Under a starboard wing, a servo moves an aileron by an arm, a rod and a horn that hang in the airstream. Cover them, and close the servo's tray.

Datum: the servo's shaft; x forward, y inboard, z down. The wing's underside is at z 5.

- Tray: x −30.5 to 15.5, y −11 to 41, rim flush with the wing.
- Servo lugs: lower faces at z 1, held to the tray by 2.2 mm screws at x 11 and −26, y 21.
- Arm: 30 mm long, hangs down at y 0, swings ±20°.
- Rod: from the arm's tip to the horn's at x −65, z 30. Arm, rod and screw heads fill y −7.8 to 4, down to z 33.5.
- Aileron: hinged at x −65, z 0, swings ±20°; its underside is at z 5.

Flight at up to 35 m/s. Two per aircraft, 400 a year.

Two jobs, one piece: a 1.2 mm plate closes the tray, and a narrow hood on it covers the linkage. Sintered PA12 allows the hood's 1 mm walls and its closed front without a mould.

The hood is 17.4 mm wide, which leaves 1.6 mm beside the outermost screw head. Its crest is at z 36.5, so 2 mm remains under the arm and horn. The front slopes back with a large radius.

The hood reaches 23 mm behind the hinge and is open there, because the horn's tip swings back about 10 mm. Its upper edge drops away from the wing toward the rear. An aileron turned down 20° comes to about z 14 at the hood's end, where the edge is at z 17.

Two bosses reach up to the servo's lugs, so the same two screws hold servo and fairing. Their heads are sunk 2 mm.

The part in OpenSCAD (millimetres):

```openscad
// Starboard wing fairing. It is drawn as the port one, with y inboard as in the brief, and mirrored at the end: in the finished solid y runs outboard.

$fn = 96;
eps = 0.01;

AILERON_HINGE = [-533, 95];
WING_SERVO_X = -468;
SERVO_T = 10;
SERVO_LUGS = [11, -26];
SERVO_LUG_Y = 21;
LONG_ARM = 30;
TRAY_X = [-30.5, 15.5];
TRAY_Y = [-11, 41];
TRAY_WALL = 1.2;

function unit(v) = v / norm(v);

// Arc of radius r in the corner p between a and b, counterclockwise.
function rounded(a, p, b, r, n = 32) =
    let (
        u = unit(a - p),
        v = unit(b - p),
        half = acos(u * v) / 2,
        centre = p + unit(u + v) * r / sin(half),
        start = atan2(u.x, -u.y),
        sweep = 180 - 2 * half
    )
    [for (i = [0:n]) centre + r * [cos(start + sweep * i / n), sin(start + sweep * i / n)]];

// A profile of (x, z) points, extruded from y0 to y1.
module side(points, y0, y1) {
    translate([0, y1, 0])
        rotate([90, 0, 0])
            linear_extrude(y1 - y0)
                polygon(points);
}

module block(x0, x1, y0, y1, z0, z1) {
    translate([x0, y0, z0])
        cube([x1 - x0, y1 - y0, z1 - z0]);
}

module along_z(x, y, z0, z1, d) {
    translate([x, y, z0])
        cylinder(d = d, h = z1 - z0);
}

// In the servo's frame: a plate on the tray, and a fairing over arm, rod and horn that is open behind.
module servo_cover(arm, reach, hinge) {
    low = SERVO_T / 2;
    top = low + TRAY_WALL;
    crest = arm + 6.5;
    w = 1;

    front = [arm + 2, low + 0.3];
    rear = [[-reach, crest], [-reach, low + 12], [-hinge + 6, low + 0.3]];
    inner_front = [arm, low + 4];
    inner_rear = [-200, crest - w];

    difference() {
        union() {
            translate([TRAY_X[0], TRAY_Y[0], low])
                linear_extrude(TRAY_WALL)
                    offset(r = 2) offset(delta = -2)
                        square([TRAY_X[1] - TRAY_X[0], TRAY_Y[1] - TRAY_Y[0]]);
            side(concat(
                [front],
                rounded(front, [arm * 0.8, crest], rear[0], arm * 0.5),
                rear
            ), TRAY_Y[0] + 0.6, 7);
            for (x = SERVO_LUGS)
                along_z(x, SERVO_LUG_Y, 1, top, 6.4);
        }

        difference() {
            side(concat(
                [[-200, 0], [arm, 0], inner_front],
                rounded(inner_front, [arm * 0.8 - w, crest - w], inner_rear, arm * 0.5 - w),
                [inner_rear]
            ), TRAY_Y[0] + 0.6 + w, 7 - w);
            block(TRAY_X[1] - 2, 50, -20, 20, -eps, top);
        }

        for (x = SERVO_LUGS) {
            along_z(x, SERVO_LUG_Y, 0, top + eps, 2.4);
            along_z(x, SERVO_LUG_Y, top - 2, top + eps, 4.6);
        }
    }
}

module port_wing_fairing() {
    hinge = WING_SERVO_X - AILERON_HINGE[0];
    servo_cover(LONG_ARM, hinge + 23, hinge);
}

mirror([0, 1, 0])
    port_wing_fairing();
```
